This pinion turns freely on a fixed Ø2.00 pin, between two aluminium faces 4.25 mm apart, and brings 0.22 N m at stall from a bell-shaped steel wheel to the next wheel of a servo's train. The bell's top, 1.4 mm thick, is fixed round the pinion's lower end, flush with it; the driven wheel has 35 teeth, module 0.4, 20°, shift -0.14, runs at 9.3 mm centres and lies from 2.4 to 4.1 mm above that end. It works in grease, reversing constantly, and the yearly need is 1,500.

At module 0.4, centres of 9.3 mm leave room for 11 teeth against the wheel's 35, with 0.1 mm over. A shift of +0.4, with the wheel's -0.14, takes up that extra distance, and it also keeps the hob from undercutting so few teeth.

The load is 0.22 / 0.0022 = 100 N on a face of 1.7 mm, or about 150 MPa before the form factor. With constant reversals that calls for a hard flank on a tough core, so it is 16MnCr5: turned, hobbed, case-hardened, and ground on the stub.

The lowest 1.4 mm of the teeth is turned down to Ø4.4, with a tapered start, and pressed into a toothed hole in the bell. The step above it seats the bell.

The length is 4.1 mm, which leaves 0.15 of end play and gives a long bearing on the pin against tilting. The bore is Ø2.03, reamed before hardening; its play allows for distortion and for the press.

The part in build123d (millimetres):

```python
"""Second pinion."""

import math
from collections import namedtuple
from build123d import *

LEAD_IN = 0.3
BACKLASH = 0.01
Gear, PRESSURE_ANGLE = namedtuple("Gear", "teeth module shift backlash", defaults=[BACKLASH]), 20
SECOND_PINION = Gear(11, 0.4, 0.4)
SECOND_STUB_D = 4.4
STUB_TAPER = 0.15
MOUTH_EDGE = 0.1
PIN_D = 2
END_PLAY = 0.05
GEAR_PLAY = 0.03
GEAR_BORE_D = PIN_D + GEAR_PLAY
THRUST_Z = 15.2
WHEEL_GAP = 0.35  # between gears that pass over each other
FIRST_WHEEL_B, SECOND_WHEEL_B, THIRD_WHEEL_B, OUTPUT_GEAR_B = 1, 1, 1.7, 3
FIRST_Z = THRUST_Z + END_PLAY
SECOND_Z = FIRST_Z + FIRST_WHEEL_B + WHEEL_GAP
THIRD_Z = OUTPUT_GEAR_Z = SECOND_Z + SECOND_WHEEL_B + WHEEL_GAP
GEARS_TOP = OUTPUT_GEAR_Z + OUTPUT_GEAR_B + WHEEL_GAP + THIRD_WHEEL_B
BELL_TOP_T = 1.4
TOWER_Z = 18.8
BELL_Z = TOWER_Z + 2 * END_PLAY
UP = (Align.CENTER, Align.CENTER, Align.MIN)


def polar(radius, degrees):
    return radius * math.cos(math.radians(degrees)), radius * math.sin(math.radians(degrees))


def tip_d(gear):
    return gear.module * (gear.teeth + 2 + 2 * gear.shift)


def root_d(gear):
    return gear.module * (gear.teeth - 2.5 + 2 * gear.shift)


def half_tooth(gear, radius, more=0):
    """Half the angle that an involute tooth spans at this radius."""
    pressure, pitch_r = math.radians(PRESSURE_ANGLE), gear.module * gear.teeth / 2
    thick = gear.module * (math.pi / 2 + 2 * gear.shift * math.tan(pressure)) - gear.backlash + more
    here = math.acos(min(1, pitch_r * math.cos(pressure) / radius))
    return math.degrees(thick / (2 * pitch_r) + math.tan(pressure) - pressure - math.tan(here) + here)


def flank(gear, outer_d=None, inner_d=None, more=0):
    """Radius and half angle of six points up a tooth: the hob's root fillet as a straight foot, then the involute."""
    root, outer = root_d(gear) / 2, (outer_d or tip_d(gear)) / 2
    inner, start = (inner_d or 2 * root) / 2, root + 0.55 * gear.module
    radii = [start + part * (outer - start) for part in (0, 0.15, 0.35, 0.65, 1)]
    return [(inner, half_tooth(gear, start, more) * start / inner), *((r, half_tooth(gear, r, more)) for r in radii)]


def toothed(gear, *sizes):
    """A gear's outline between two diameters, with a tooth on +x."""
    points, pitch = flank(gear, *sizes), 360 / gear.teeth
    (inner, foot), (outer, _) = points[0], points[-1]
    rise, fall = ([polar(r, side * a) for r, a in points] for side in (-1, 1))
    with BuildLine(mode=Mode.PRIVATE) as tooth:
        for side in (rise, fall):
            Line(*side[:2])
            ThreePointArc(*side[1:4])
            ThreePointArc(*side[3:])
        ThreePointArc(rise[-1], (outer, 0), fall[-1])
        ThreePointArc(fall[0], polar(inner, pitch / 2), polar(inner, pitch - foot))
    with BuildSketch(mode=Mode.PRIVATE) as outline:
        make_face([edge.rotate(Axis.Z, k * pitch) for k in range(gear.teeth) for edge in tooth.edges()])
    return outline.sketch


def turned(profile):
    """The half section of a round piece, from its outside's diameters and levels."""
    with BuildSketch(Plane.XZ, mode=Mode.PRIVATE) as section:
        Polygon((0, profile[0][1]), *((d / 2, z) for d, z in profile), (0, profile[-1][1]), align=None)
    return section.sketch


def lead_in(x, y, z, d, way=1, size=LEAD_IN):
    """The cone that chamfers the mouth of a hole; way is 1 where the mouth looks up."""
    return Solid.make_cone(d / 2 + size, d / 2 - 0.1, size + 0.1, Plane((x, y, z), z_dir=(0, 0, -way)))


gear = SECOND_PINION
length = GEARS_TOP - BELL_Z
stub_d = SECOND_STUB_D
stub_l = BELL_TOP_T
stub_up = False
tip_chamfer = 0

tip = tip_d(gear)
profile = [(stub_d - 2 * STUB_TAPER, 0), (stub_d, LEAD_IN), (stub_d, stub_l), (tip + 1, stub_l)]
profile += [(tip + 1, length - tip_chamfer - 0.5), (tip - 2 * tip_chamfer, length)] if tip_chamfer else [(tip + 1, length)]
with BuildPart() as part:
    extrude(toothed(gear), length)
    revolve(turned([(d, length - z) for d, z in profile[::-1]] if stub_up else profile), mode=Mode.INTERSECT)
    # The bore is too small to grind: it is reamed before hardening, and its play allows for the quench and the wheel's press
    Cylinder(GEAR_BORE_D / 2, length, align=UP, mode=Mode.SUBTRACT)
    add([lead_in(0, 0, 0, GEAR_BORE_D, -1, MOUTH_EDGE), lead_in(0, 0, length, GEAR_BORE_D, 1, MOUTH_EDGE)], mode=Mode.SUBTRACT)

result = part.part
```
